Please design the visible cover for the long sides of an optical table's top. It hides and protects a wooden backing board, and carries none of the table's load. It does get knocked by hands and equipment and wiped with alcohol.

Take the middle of the table as datum. The board's flat outer face is 471 mm from the lengthwise centre line, and the top and bottom skins end at 475 mm. Nothing may stand out past the skins. Between them the opening is 136.1 mm high.

At the corners, the covers of the short sides end against the inner face of this one. Their outer faces are 1,246 mm apart, and this part must hide their cut ends. The skins are 1,250 mm long. People hold the table by its corners, so no sharp edge may be left there. Quantity: two a table, 600 a year.

The board supports the cover over its whole face, so thin sheet is enough: 2 mm DC01, laser cut and left flat. It is glued to the board and powder coated against knocks and wiping.

There are 4 mm between the board and the skins' edge. The 2 mm sheet uses half of that and sits 2 mm inside the edge, which leaves room for the glue and coating.

At 1,246 mm long it ends flush with the outer faces of the short covers, so it hides their cut ends and still stops 2 mm short of the skins at each end. A height of 136.1 mm would fill the opening before the cover is coated. Powder adds up to 0.1 mm on each long edge, so the coated cover would be 0.2 mm too high and would hold the skins apart. It is therefore cut 135.5 mm high, which leaves 0.4 mm for the cutting tolerance once it is coated.

The four upright edges at its ends are exposed at the table's corners, so they have a 0.3 mm chamfer. The long edges lie between the skins, out of reach, and stay as cut.

CAD program (FreeCAD, mm):

```python
"""Long wall, drawn lying flat: X runs along the table, Y up and Z outward.

The origin is the middle of the inner face, which lies on the board, 471 from the table's centre line.
"""

import FreeCAD as App
import Part
from FreeCAD import Vector

LENGTH = 1250
TOP_T = 145
SKIN_T = 3.9
BOTTOM_T = 5
EDGE_BREAK = 0.3
WALL_IN = 2
WALL_T = 2
EDGE_GAP = 0.3  # at each long edge, for the powder and the cutting tolerance
WALL_H = TOP_T - SKIN_T - BOTTOM_T - 2 * EDGE_GAP


def slab(length, width, thickness):
    return Part.makeBox(length, width, thickness, Vector(-length / 2, -width / 2, 0))


wall = slab(LENGTH - 2 * WALL_IN, WALL_H, WALL_T)
wall = wall.makeChamfer(EDGE_BREAK, [e for e in wall.Edges if e.BoundBox.YLength > WALL_H / 2])

result = wall
Part.show(result)
```
